- Joins the turning output of a robot's forearm drive to the forearm.
- Datum: the drive's axis, x from the elbow axis toward the wrist, y across, z up.
- Drive side: output face at x = 146, 35 mm pilot, eight M3 on a 28 mm circle, cables through the middle. The fixed case beside it ends at x = 143 and is 65 mm wide and 73 high there; the drive's own fixed body, 43 mm across, stands out of it to x = 143.5.
- Forearm side: face at x = 177, 100 mm wide and 87 high, open in the middle. Four M4 threads at y = ±39, z = ±33; two 3 mm dowels at y = 0, z = ±39.
- A bracket that ties two 4 mm looms stands inside on two M3 screws, 21.5 mm from the axis, at y = 12.3, z = -17.6 and y = 19.5, z = -9.1.
- The joint needs a gauge notch across its seam. The fixed case has its half on the +y side at z = 0, 3 mm wide.
- Load: 16 N m of twist at peak, 11 N m of static bending.
- 400 a year; indoors.

The part is a short funnel, from 65 x 73 mm at the drive to 100 x 87 mm at the forearm. Cut from solid it would be mostly chips, so it is an A356 sand casting, cored inside and machined on both faces.

- **Floor:** 6 mm thick under the drive's screws, faced to 52 mm so that heads and bracket have a flat seat. At 16 N m each of the eight screws carries 16 / 0.014 / 8 = 143 N.
- **Seam:** the front face is at x = 144, 1 mm clear of the fixed case and 0.5 mm clear of the drive's fixed body. The pilot is bored 2 mm deep from there.
- **Forearm screws:** they go in from behind, through corner scoops that leave 8 mm of metal under the heads. The forearm thus comes off without opening the drive.
- **Dowels:** pressed in, they place the forearm.
- **Cable way:** 16 mm.
- **Gauge notch:** 3 mm wide, at the side.

The part in FreeCAD (millimetres):

```python
"""Neck."""

import math
import FreeCAD as App
import Part
from FreeCAD import Vector

STOCK = 1.5
LEAD = 0.5
TIGHT = 0.02
CLEAR = {2.5: 2.9, 3: 3.4, 4: 4.5, 5: 5.5, 8: 9}
SINK = {2.5: 5, 3: 6, 4: 8, 5: 9.5, 8: 15}
PITCH = {2.5: 0.45, 3: 0.5, 4: 0.7, 5: 0.8, 6: 1, 8: 1.25, 10: 1.5}
NOTCH_W = 3
NOTCH_L = 4
NECK_X = 144
NECK_END = 177
NECK_SEAT = 169
NECK = [(NECK_X, 65, 73, 23), (160, 89, 83, 14), (NECK_END, 100, 87, 6)]  # x, width, height, corner radius
NECK_ROOM = [(152 + STOCK, 54, 54, 26), (163, 72, 66, 30), (NECK_END + STOCK, 84, 72, 32)]
NECK_SCREWS = (78, 66)
NECK_PIN_Z = 39
NECK_FLOOR = 152
NECK_FLOOR_D = 52
GEAR_14 = {"out": 35, "out_pcd": 28, "out_n": 8}
J4_X = 146
NECK_BRACKET_R = 21.5
NECK_BRACKET_SCREWS = (35, 65)
AHEAD = Vector(1, 0, 0)
BACK = Vector(-1, 0, 0)


def circle_of(pcd, count, start=0):
    angles = [math.radians(start + k * 360 / count) for k in range(count)]
    return [(pcd / 2 * math.cos(a), pcd / 2 * math.sin(a)) for a in angles]


def corners(w, h, x=0, y=0):
    return [(x + a * w / 2, y + b * h / 2) for a, b in ((1, 1), (-1, 1), (-1, -1), (1, -1))]


def on_end(x, points):
    """Places on the face at x, from (y, z)."""
    return [Vector(x, y, z) for y, z in points]


def drilled(places, way, d, depth, over=0):
    """Round tools that go depth into the face at each place; over is the metal that stands above that face."""
    return [Part.makeCylinder(d / 2, depth + over, place + way * over, way * -1) for place in places]


def bored(places, way, d, depth, lead=LEAD):
    leads = [Part.makeCone(d / 2 + lead, d / 2, lead, place, way * -1) for place in places]
    return drilled(places, way, d, depth) + leads


def tapped(places, way, m, depth):
    """Threads are plain; a blind one is drilled 2.5 pitches deeper."""
    return drilled(places, way, m, depth) + drilled(places, way, m - PITCH[m], depth + 2.5 * PITCH[m])


def reamed(places, way, d, depth):
    return bored(places, way, d, depth, lead=0.3) + drilled(places, way, d - 0.2, depth + 0.6)


def zero_notch(x, y):
    """A milled slot that runs out along y."""
    r = NOTCH_W / 2
    low, high = Vector(x, y, -r), Vector(x, y, r)
    run = Vector(0, 16, 0)
    slot = Part.Wire([
        Part.Arc(high, Vector(x, y - r, 0), low).toShape(),
        Part.LineSegment(low, low + run).toShape(),
        Part.LineSegment(low + run, high + run).toShape(),
        Part.LineSegment(high + run, high).toShape()])
    return Part.Face(slot).extrude(Vector(NOTCH_L, 0, 0))


def rounded(x, w, h, r):
    """A rounded rectangle across the forearm's axis at x."""
    a, b = w / 2, h / 2
    k = r * (1 - math.sqrt(0.5))
    p = on_end(x, [
        (a, b - r), (a - k, b - k), (a - r, b),
        (r - a, b), (k - a, b - k), (-a, b - r),
        (-a, r - b), (k - a, k - b), (r - a, -b),
        (a - r, -b), (a - k, k - b), (a, r - b)])
    edges = []
    for i in range(0, 12, 3):
        edges.append(Part.Arc(p[i], p[i + 1], p[i + 2]).toShape())
        edges.append(Part.LineSegment(p[i + 2], p[(i + 3) % 12]).toShape())
    return Part.Wire(edges)


def lofted(rows, stock=0):
    """A body along the forearm's axis through rounded sections, run on by stock at both ends."""
    def beyond(end, next_row):
        return tuple(a + (a - b) * stock / abs(end[0] - next_row[0]) for a, b in zip(end, next_row))
    sections = [beyond(rows[0], rows[1]), *rows[1:-1], beyond(rows[-1], rows[-2])]
    return Part.makeLoft([rounded(*row) for row in sections], True, False, False, 8)


NECK_HOLES = corners(*NECK_SCREWS)
NECK_PINS = [(0, NECK_PIN_Z), (0, -NECK_PIN_Z)]
NECK_BRACKET_HOLES = [circle_of(2 * NECK_BRACKET_R, 1, angle)[0] for angle in NECK_BRACKET_SCREWS]
NECK_FEATURES = [
    # J4 output pilot
    bored(on_end(NECK_X, [(0, 0)]), BACK, GEAR_14["out"], J4_X - NECK_X),
    # cable way
    drilled(on_end(J4_X, [(0, 0)]), BACK, 16, NECK_FLOOR + STOCK - J4_X),
    # J4 output screws
    drilled(on_end(J4_X, circle_of(GEAR_14["out_pcd"], GEAR_14["out_n"])), BACK, CLEAR[3], NECK_FLOOR + STOCK - J4_X),
    # corner scoops
    drilled(on_end(NECK_SEAT, NECK_HOLES), BACK, SINK[4], 0, over=NECK_SEAT - NECK_X),
    # screw seat
    drilled(on_end(NECK_FLOOR, [(0, 0)]), AHEAD, NECK_FLOOR_D, 0, over=2),
    # tie bracket
    tapped(on_end(NECK_FLOOR, [(y, -x) for x, y in NECK_BRACKET_HOLES]), AHEAD, 3, 5.3),
    # corner screws
    drilled(on_end(NECK_END, NECK_HOLES), AHEAD, CLEAR[4], NECK_END - NECK_SEAT + 1),
    # dowels
    reamed(on_end(NECK_END, NECK_PINS), AHEAD, 3 - TIGHT, 4.5)]

neck = lofted(NECK, STOCK).cut(lofted(NECK_ROOM))
neck = neck.common(Part.makeBox(NECK_END - NECK_X, 198, 198, Vector(NECK_X, -99, -99)))  # faced
neck = neck.cut(zero_notch(NECK_X, NECK[0][1] / 2 - 1))  # zeroes J4
for tools in NECK_FEATURES:
    for tool in tools:
        neck = neck.cut(tool)

result = neck.removeSplitter()
Part.show(result)
```
